Inside a robot's wrist, a short shaft takes the drive from a mitre gear to a spur gear. Measure everything along the shaft from the mitre gears' common apex.

The mitre gear's bore runs from 14.3 to 30 mm. Two 6001 ball bearings (12 x 28 x 8) sit at 30 to 38 and 56 to 64 mm, in a housing that is already there. The spur gear, 16 mm long, follows at 64 mm. A cover closes the space at 86 mm. Both gears are bored to order, near 12 mm.

Peak torque is 13.4 N m, reversing, at up to about 2,100 rpm in grease. The spur gear is fitted after the bearings, and its fitting force must not pass through them. We need 300 a year.

Torque that reverses all day would hammer a key loose, so the gears are pressed on and the keys only back them up. The gear seats are ground to 11.995 mm for hubs bored to 11.97 mm.

The shaft is turned from tempered 42CrMo4 and is 69 mm long, from 15 to 84 mm. It therefore stays inside the mitre gear's bore at one end and 2 mm short of the cover at the other. A collar 16 mm in diameter fills the 18 mm between the bearings and locates both inner rings. Their seats are 12.01 mm, a light press fit.

Each gear has a 4 mm key seat, 2.5 mm deep. Counting only the 9.5 mm left under it, 13.4 N m gives 80 MPa of shear.

An M4 thread in the end lets a screw draw the spur gear on, so the force closes within the shaft and spares the bearings. With a bore of 11.97 mm this fails. Cold, the gear would take about 11 kN, more than any M4 screw can pull. Warming it to 180 °C, about the most its hardened teeth bear, opens the bore by only 0.022 mm of the 0.025 mm of interference, so it would grip partway along its 20 mm of travel, and one screw can't follow that far in a thread 8 mm deep.

The spur gear's bore must therefore be 11.98 mm. At 180 °C it then has about 0.007 mm of play and slides on by hand, while a stud in the M4 thread is held back. A sleeve and nut on the stud keep the gear against the bearing's inner ring until it has cooled. The 0.015 mm of interference still holds about 6.6 kN, which at a radius of 6 mm is about 40 N m, three times the peak. A circlip groove at 80 mm secures the gear.

CAD program (build123d, mm):

```python
"""Cross shaft."""

import math
from collections import namedtuple
from build123d import *

X, Y, Z = Vector(1, 0, 0), Vector(0, 1, 0), Vector(0, 0, 1)
PITCH = {3: 0.5, 4: 0.7, 5: 0.8, 6: 1, 8: 1.25, 10: 1.5, 12: 1.75, 16: 2, 20: 2.5}  # ISO 261, coarse
Key = namedtuple("Key", "width height sunk")
KEY = {12: Key(4, 4, 2.5), 19: Key(6, 6, 3.5), 22: Key(6, 6, 3.5), 25: Key(8, 5, 3), 32: Key(10, 8, 5), 35: Key(10, 8, 5), 50: Key(14, 6, 4)}  # DIN 6885, by shaft
Clip = namedtuple("Clip", "groove thick outside")
CLIP = {12: Clip(11.5, 1, 16), 25: Clip(23.9, 1.2, 31), 50: Clip(47, 2, 58)}  # DIN 471, by shaft
BEARING = {"6001": (12, 28, 8), "6005": (25, 47, 12), "6801": (12, 21, 5), "6805": (25, 37, 7), "6813": (65, 85, 10)}  # ISO 15
TIGHT = 0.01
LEAD_IN = 0.5
Holes = namedtuple("Holes", "points way d depth kind through pitch", defaults=("drill", True, None))


def facing(way, at=(0, 0, 0)):
    return Plane(origin=at, x_dir=Y if abs(way.X) > 0.5 else X, z_dir=way)


def polar(radius, angle):
    return radius * math.cos(math.radians(angle)), radius * math.sin(math.radians(angle))


def tapped(points, way, d, depth, through=False, pitch=None):
    return Holes(points, way, d, depth, "tap", through, pitch or PITCH[d])


BACKLASH = 0.05
Gear = namedtuple("Gear", "module teeth face bore hub length recess thinned", defaults=(None, BACKLASH))
CROSS_GEAR = Gear(1.5, 38, 14, 12, 22, 16)
Mitre = namedtuple("Mitre", "module teeth face bore hub back")  # back: from the apex to the hub's end
J6_MITRE = Mitre(1.5, 24, 7, 12, 22, 30)
CARTRIDGE_TOP = 64
Shaft = namedtuple("Shaft", "d start steps keys clips spline seats", defaults=(None, None))
NEEDLE = (12, 16, 10)
J5_TUBE_BORE = 15
RACEWAY = 11.995
CROSS_SHAFT = Shaft(12, 15, [(RACEWAY, J6_MITRE.back), (12 + TIGHT, J6_MITRE.back + BEARING["6001"][2]), (16, CARTRIDGE_TOP - BEARING["6001"][2]), (12 + TIGHT, CARTRIDGE_TOP), (RACEWAY, 84)],
                    (23, 72), (CARTRIDGE_TOP + CROSS_GEAR.length,))
DRAW_TAP = tapped([Z * CROSS_SHAFT.steps[-1][1]], Z, 4, 8)  # the cross gear is drawn on by this thread, so that no force passes the bearings
KEY_LENGTH = {12: 12, 25: 16}
DOWN = (Align.CENTER, Align.CENTER, Align.MAX)


def outline(plane, corners):
    """A sketch through corners (u, v) or (u, v, radius)."""
    with BuildSketch() as sketch:
        area = sum(a[0] * b[1] - a[1] * b[0] for a, b in zip(corners, [*corners[1:], corners[0]]))
        Polygon(*[c[:2] for c in corners][::1 if area > 0 else -1], align=None)
        for u, v, radius in (c for c in corners if len(c) == 3):
            fillet(sketch.vertices().sort_by_distance((u, v, 0))[0], radius)
    return plane * sketch.sketch


def spin(corners, way=Z, at=(0, 0, 0), mode=Mode.ADD):
    """Revolves corners (along, radius) or (along, radius, fillet) about the line through at."""
    plane = Plane(origin=at, x_dir=way, z_dir=way.cross(facing(way).x_dir))
    return revolve(outline(plane, corners), Axis(at, way), mode=mode)


def pilot_hole(holes):
    """Diameter and depth of the drill that goes before a tap or reamer."""
    if holes.kind == "tap":
        return round(holes.d - holes.pitch + 0.01, 1), holes.depth + 3 * holes.pitch
    return holes.d - 0.2, holes.depth + 2 * (holes.kind == "ream")


def drill(*groups):
    for holes in groups:
        with Locations(*[facing(holes.way, p) for p in holes.points]):
            Cylinder(holes.d / 2, holes.depth, align=DOWN, mode=Mode.SUBTRACT)
            if holes.kind in ("tap", "ream") and not holes.through:
                d, depth = pilot_hole(holes)
                Cylinder(d / 2, depth, align=DOWN, mode=Mode.SUBTRACT)


def stepped(steps, start=0, inside=False, edge=LEAD_IN):
    """Corners (z, r) of a turned face from (diameter, end) steps, with its outer corners chamfered."""
    corners, turn = [], 1 if inside else -1
    for k, (d, end) in enumerate(steps):
        r = d / 2
        proud = [not 0 <= n < len(steps) or turn * (steps[n][0] - d) / 2 > edge + 0.3 for n in (k - 1, k + 1)]
        corners += [(start, r + turn * edge), (start + edge, r)] if proud[0] and d else [(start, r)]
        corners += [(end - edge, r), (end, r + turn * edge)] if proud[1] and d else [(end, r)]
        start = end
    return corners


def turned(outside, inside=None):
    spin(outside + (inside or [(outside[0][0], 0), (outside[-1][0], 0)])[::-1])


def key_sketch(d, middle, length):
    with BuildSketch(Plane.YZ.offset(d / 2 - KEY[d].sunk)) as sketch:
        with Locations((0, middle)):
            SlotOverall(length, KEY[d].width, rotation=90)
    return sketch.sketch


def half_tooth(module, teeth, radius, thinned):
    """Half the angle that a 20 degree involute tooth takes up at this radius."""
    pressure = math.radians(20)
    roll = math.acos(min(module * teeth / 2 * math.cos(pressure) / radius, 1))
    return math.degrees((math.pi / 2 - thinned) / teeth + math.tan(pressure) - pressure - math.tan(roll) + roll)


def spur_sketch(gear):
    radii = [gear.module * (gear.teeth / 2 + h) for h in (-1.25, -0.8, -0.3, 0.3, 1)]
    edges = []
    for k in range(gear.teeth):
        middle, step = 360 * k / gear.teeth, 360 / gear.teeth
        rise, fall, following = ([polar(r, a + s * half_tooth(gear.module, gear.teeth, r, gear.thinned)) for r in radii] for a, s in ((middle, -1), (middle, 1), (middle + step, -1)))
        edges += [Edge.make_spline([Vector(p) for p in rise]), Edge.make_three_point_arc(rise[-1], polar(radii[-1], middle), fall[-1]),
                  Edge.make_spline([Vector(p) for p in fall[::-1]]), Edge.make_three_point_arc(fall[0], polar(radii[0], middle + step / 2), following[0])]
    return Face(Wire(edges))


def clip_groove(d, z):
    clip = CLIP[d]
    spin([(z - 0.05, clip.groove / 2), (z + clip.thick + 0.05, clip.groove / 2), (z + clip.thick + 0.05, d), (z - 0.05, d)], mode=Mode.SUBTRACT)


def shaft_bore(bar, seat=NEEDLE[1] - TIGHT):
    end = bar.steps[-1][1]
    return bar.seats and stepped([(seat, bar.start + bar.seats[0]), (J5_TUBE_BORE, end - bar.seats[1]), (seat, end)], bar.start, True)


def spline_start(bar):
    gear, side = bar.spline
    return bar.start if side < 0 else bar.steps[-1][1] - gear.face


def shaft(bar, *holes):
    with BuildPart() as piece:
        turned(stepped(bar.steps, bar.start), shaft_bore(bar))
        if bar.spline:
            gaps = Face(Wire.make_circle(bar.d), [spur_sketch(bar.spline[0]).outer_wire()])
            extrude(Pos(0, 0, spline_start(bar)) * gaps, bar.spline[0].face, dir=Z, mode=Mode.SUBTRACT)
        for z in bar.keys:
            extrude(key_sketch(bar.d, z, KEY_LENGTH[bar.d]), bar.d, mode=Mode.SUBTRACT)
        for z in bar.clips:
            clip_groove(bar.d, z)
        drill(*holes)
    return piece.part


result = shaft(CROSS_SHAFT, DRAW_TAP)
```
